A servo motor's resolver is turned by hand to its zero and must then be locked without moving. This part locks it.

- Resolver stator: 36.8 mm outside, 26.6 mm inside, standing 0.3 mm proud of the hub it sits in. The hub is 44 mm across.
- A rotor of 26 mm and a nut of 18 mm turn inside it.
- Three M3 threads at radius 22.5, at 90°, 210° and 330°.
- Four fixed posts of 8 mm stand round the hub at radius 35, on the axes, and rise past this part.
- Room behind the resolver: 8 mm, screw heads included.
- The three screws are placed from behind, with the motor standing or lying, and the part must not drop or turn meanwhile.
- Temperature about 125 °C. 5,000 a year.

Tightening a screw tends to drag a clamp round, and the resolver with it. This plate therefore has a fork at the top and one at the bottom, which embrace two of the posts with at most 0.3 mm of play on each side. They also keep it over its threads while the screws go in. The play still lets the plate turn by up to 0.5° either way (0.3 mm at radius 35), and the resolver with it. So, with the screws still loose, the plate is turned clockwise against the posts, which is the way the screws drag it, and only then are they tightened.

The plate is a flat blank, so a compound die pierces and cuts it in one stroke. It is S355, 2 mm thick and zinc plated. With 3 mm screw heads it takes 5 of the 8 mm available.

The bore is 33 mm. It overlaps the resolver's rim by 1.9 mm all round and stays well clear of the turning rotor and nut. Because the resolver stands proud, the plate presses on it and not on the hub.

The ring is 55 mm across, which clears the two side posts by more than 3 mm. The forks are 15 mm wide.

The part in build123d (millimetres):

```python
"""Resolver clamp."""

from math import cos, radians, sin
from build123d import *

CLEARANCE = {2.5: 2.7, 3: 3.4, 4: 4.5, 5: 5.5}
CLAMP_T, CLAMP_BORE, CLAMP_D, CLAMP_R, CLAMP_ANGLES = 2, 33, 55, 22.5, (90, 210, 330)
FORK_W, FORK_REACH, FORK_PLAY = 15, 35, 0.3  # two forks find the upper and lower fixed posts, whose draft takes up 0.1 of the play
COVER_SCREW_R = 35
POST_R = 4


def polar(radius, angle):
    return radius * cos(radians(angle)), radius * sin(radians(angle))


CLAMP_SCREWS = [polar(CLAMP_R, angle) for angle in CLAMP_ANGLES]

with BuildPart() as clamp:
    with BuildSketch() as plate:
        Circle(CLAMP_D / 2)
        Rectangle(FORK_W, 2 * FORK_REACH)
        with PolarLocations(COVER_SCREW_R, 2, 90):
            Circle(POST_R + FORK_PLAY, mode=Mode.SUBTRACT)
        fillet(plate.vertices().filter_by(lambda corner: abs(corner.X) > POST_R and abs(corner.Y) > CLAMP_R), CLAMP_T / 2)
        Circle(CLAMP_BORE / 2, mode=Mode.SUBTRACT)
        with Locations(*CLAMP_SCREWS):
            Circle(CLEARANCE[3] / 2, mode=Mode.SUBTRACT)
    extrude(amount=CLAMP_T)

result = clamp.part
```
